A surgical robot arm's elbow needs a body that holds the joint's drive square to the link carrying it, 40 a year; the datum is where joint axis and link axis cross. The drive, 110 mm across, enters from below and is drawn up by twelve M4 screws on a 102 mm circle, with a 4 mm dowel, against a face 19 mm under the datum; its 88 mm motor stands up through that face, and its sealed output turns in a 114.4 mm bore that ends 64.4 mm under the datum. The link's spigot, 79.94 mm across and 10 mm long with eight radial M4 threads and a 4 mm clocking pin, meets a face 78 mm out, and a silicone band, 90 mm across and 10 mm wide, is stretched over the screws' heads; a 120 mm cap with four M3 screws on a 103 mm circle closes the top on an 18° slope that rises toward the link and crosses the axis 42 mm up, its screw pillars ending 65.4 mm above the datum on the link's side and 52.6 mm on the far side, wires pass from drive to link, and the joint can exert 190 Nm.

Two hollow barrels meeting at a right angle, with thin walls and an inner web, suit an investment casting in A356. The gear seat and the link's bore carry 0.7 mm of stock and are milled, since they set the joint's alignment.

- **Web:** 8 mm thick, bored 90 mm so that the motor passes, it takes the drive's twelve screws and the dowel.
- **Barrel:** 120 mm outside with 4 mm walls above the web. The wall runs on across the branch and is opened only by a 28 × 42 mm window for the wires, so the barrel stays a closed ring.
- **Branch:** 90 mm outside, blended into the barrel with a 7 mm radius. Its neck is 87 mm over an 80 mm bore; 190 Nm of bending gives about 13 MPa there with the eight screw holes taken out.
- **Cap screws:** four ribs up the wall carry the M3 threads and rise past the sloped rim into the cap.

Paint covers the outside for wiping.

CAD program (CadQuery, mm):

```python
"""Elbow housing."""

import math
import cadquery as cq

CLOSE = 0.02
CAST_STOCK, CAST_ROUND = 0.7, 0.6  # machining stock, and the radius of inside corners
CAP_SLANT = 18
CAP_PILLAR = 12
CAP_FLOOR = 4
SUNK = 0.3  # radial screw heads lie this far under the band's seat
PITCH = {3: 0.5, 4: 0.7}
CLEAR = {3: 3.4, 4: 4.5}

# Tube neck
neck_d, neck_seat, neck_bore, neck_width = 90, 87, 80, 10.4
neck_m, neck_count, neck_screws_at, neck_pin = 4, 8, 5.4, 4

# Large joint
joint_d, seam, rim, top, crown = 120, 65, 42, 71, 10
cap_m, cap_screw, cap_circle, cap_angles, cap_boss_d = 3, 10, 103, (45, 135, 225, 315), 9
# the sizes from here on lie inside
inside, mouth, flange_t = 112, 114.4, 7
gear_d, gear_back = 110, -24
gear_m, gear_circle, gear_count, gear_first, dowel_d = 4, 102, 12, 0, 4  # the bolt circles of a size 25 hat-type gear
case_t, ring_t, ring_bore = 5, 8, 90

mouth_z = 0.6 - seam
gear_face = flange_t - seam
ring = gear_back + case_t
floor = ring + ring_t
dowel_angle = gear_first - 180 / gear_count

# Elbow housing
branch, blend, window = 78, 7, (28, 32)
shoulder = branch - neck_width
branch_axis = cq.Plane(origin=(0, 0, 0), xDir=(0, 0, 1), normal=(1, 0, 0))


def cap_spots(depth):
    """The cap's screws, so far under its sloping crown."""
    spots = []
    for angle in cap_angles:
        x = cap_circle / 2 * math.cos(math.radians(angle))
        y = cap_circle / 2 * math.sin(math.radians(angle))
        spots.append((x, y, top - depth + round(x * math.tan(math.radians(crown)), 1)))
    return spots


def cap_boss(angle, boss_top):
    """A rib up the wall that takes one of the cap's screws."""
    return (
        cq.Workplane("XY", origin=(0, 0, floor))
        .center(cap_circle / 2 + 5, 0)
        .slot2D(10 + cap_boss_d, cap_boss_d)
        .extrude(boss_top - floor)
        .rotate((0, 0, 0), (0, 0, 1), angle)
    )


# A barrel and its blended branch, parted from the cap on a slant
housing = (
    cq.Workplane("XY", origin=(0, 0, mouth_z))
    .circle(joint_d / 2)
    .extrude(top + 10 - mouth_z)
    .union(cq.Workplane(branch_axis).circle(neck_d / 2).extrude(branch + 20))
    .edges("%BSPLINE")
    .fillet(blend)
)
housing = housing.cut(cq.Workplane("YZ", origin=(shoulder, 0, 0)).rect(200, 200).extrude(100))
housing = housing.union(
    cq.Workplane(branch_axis).workplane(offset=shoulder).circle(neck_seat / 2).extrude(neck_width)
)
housing = (
    housing.edges("%CIRCLE")
    .filter(lambda e: abs(2 * e.radius() - neck_seat) < 0.01 and e.Center().x < shoulder + 1)
    .fillet(CAST_ROUND)
)
slant = math.radians(CAP_SLANT)
cap_plane = cq.Plane(
    origin=(0, 0, rim),
    xDir=(math.cos(slant), 0, math.sin(slant)),
    normal=(-math.sin(slant), 0, math.cos(slant)),
)
housing = housing.cut(cq.Workplane(cap_plane).rect(300, 300).extrude(100))

# The cap's side, with ribs up the wall that take the cap's screws
barrel = cq.Workplane("XY", origin=(0, 0, floor)).circle(inside / 2).extrude(top - floor)
upper = barrel
for angle, spot in zip(cap_angles, cap_spots(CAP_PILLAR)):
    housing = housing.union(cap_boss(angle, spot[2]).intersect(barrel))
    upper = upper.cut(cap_boss(angle, top + 1))
upper = (
    upper.edges("<Z or |Z")
    .filter(
        lambda e: e.Center().z < floor + 1
        or (math.hypot(e.Center().x, e.Center().y) > inside / 2 - 0.1 and abs(e.Center().y) > 1)
    )
    .fillet(CAST_ROUND)
)
housing = housing.cut(upper)

# The branch with its cable window
branch_hollow = (
    cq.Workplane(branch_axis)
    .circle(neck_bore / 2 - CAST_STOCK)
    .extrude(branch + 25)
    .cut(cq.Workplane("XY").circle(joint_d / 2).extrude(100, both=True))
    .edges("%BSPLINE")
    .fillet(CAST_ROUND)
)
cable_window = (
    cq.Workplane("YZ", origin=(inside / 2 - 6, 0, (window[1] + floor + 1) / 2))
    .rect(window[0], window[1] - floor - 1)
    .extrude(15)
    .edges("|X")
    .fillet(6)
)
housing = housing.cut(branch_hollow).cut(cable_window)

# The gear's side and its ring, with a chamfered mouth
lower = (
    cq.Workplane("XZ")
    .polyline([
        (0, mouth_z),
        (mouth / 2 + 0.5, mouth_z),
        (mouth / 2, mouth_z + 0.5),
        (mouth / 2, gear_face + 1),
        (gear_d / 2, gear_face + 1),
        (gear_d / 2, ring),
        (ring_bore / 2, ring),
        (ring_bore / 2, floor + 1),
        (0, floor + 1),
    ])
    .close()
    .revolve(360, (0, 0, 0), (0, 1, 0))
)
housing = housing.cut(lower)

# The neck's bore, and the slot that takes the spigot's pin
bore = (
    cq.Workplane("XY")
    .polyline([
        (shoulder, 0),
        (shoulder, neck_bore / 2),
        (branch - 0.3, neck_bore / 2),
        (branch, neck_bore / 2 + 0.3),
        (branch, 0),
    ])
    .close()
    .revolve(360, (0, 0, 0), (1, 0, 0))
)
slot_depth = neck_screws_at + neck_pin / 2 + 0.4
slot = cq.Workplane("XY", origin=(branch - slot_depth, 0, neck_bore / 2 - 1)).box(
    slot_depth + 1, neck_pin + CLOSE, (neck_seat - neck_bore) / 2 + 2, centered=(False, True, False)
)
housing = housing.cut(bore).cut(slot)

# The gear's screws and dowel
gear_holes = (
    cq.Workplane("XY", origin=(0, 0, ring))
    .polarArray(gear_circle / 2, gear_first, 360, gear_count)
    .circle(CLEAR[gear_m] / 2)
    .extrude(ring_t)
)
dowel_hole = (
    cq.Workplane("XY", origin=(0, 0, ring))
    .center(
        gear_circle / 2 * math.cos(math.radians(dowel_angle)),
        gear_circle / 2 * math.sin(math.radians(dowel_angle)),
    )
    .circle(dowel_d / 2)
    .extrude(ring_t)
)
housing = housing.cut(gear_holes).cut(dowel_hole)

# The cap's tapped holes
pitch = PITCH[cap_m]
tap_d = cap_m - pitch
tap_depth = cap_screw - CAP_FLOOR + 1.5
depth = tap_depth + 3 * pitch
tapped = (
    cq.Workplane("XZ")
    .polyline([
        (0, 0.01),
        (0, -depth - tap_d * 0.3),
        (tap_d / 2, -depth),
        (tap_d / 2, -tap_depth),
        (cap_m / 2, -tap_depth),
        (cap_m / 2, 0.01),
    ])
    .close()
    .revolve(360, (0, 0, 0), (0, 1, 0))
)
for spot in cap_spots(CAP_PILLAR):
    housing = housing.cut(tapped.translate(spot))

# Countersunk holes round the neck
d = CLEAR[neck_m]
sink = 2.24 * neck_m + 2 * ((neck_d - neck_seat) / 2 + SUNK)
hole_depth = (neck_d - neck_bore) / 2 + 0.5
countersunk = (
    cq.Workplane("XZ")
    .polyline([
        (0, 0.01),
        (0, -hole_depth),
        (d / 2, -hole_depth),
        (d / 2, (d - sink) / 2),
        (sink / 2, 0),
        (sink / 2, 0.01),
    ])
    .close()
    .revolve(360, (0, 0, 0), (0, 1, 0))
    .translate((branch - neck_screws_at, 0, neck_d / 2))
)
for k in range(neck_count):
    housing = housing.cut(countersunk.rotate((0, 0, 0), (1, 0, 0), (180 + 360 * k) / neck_count))

result = housing
```
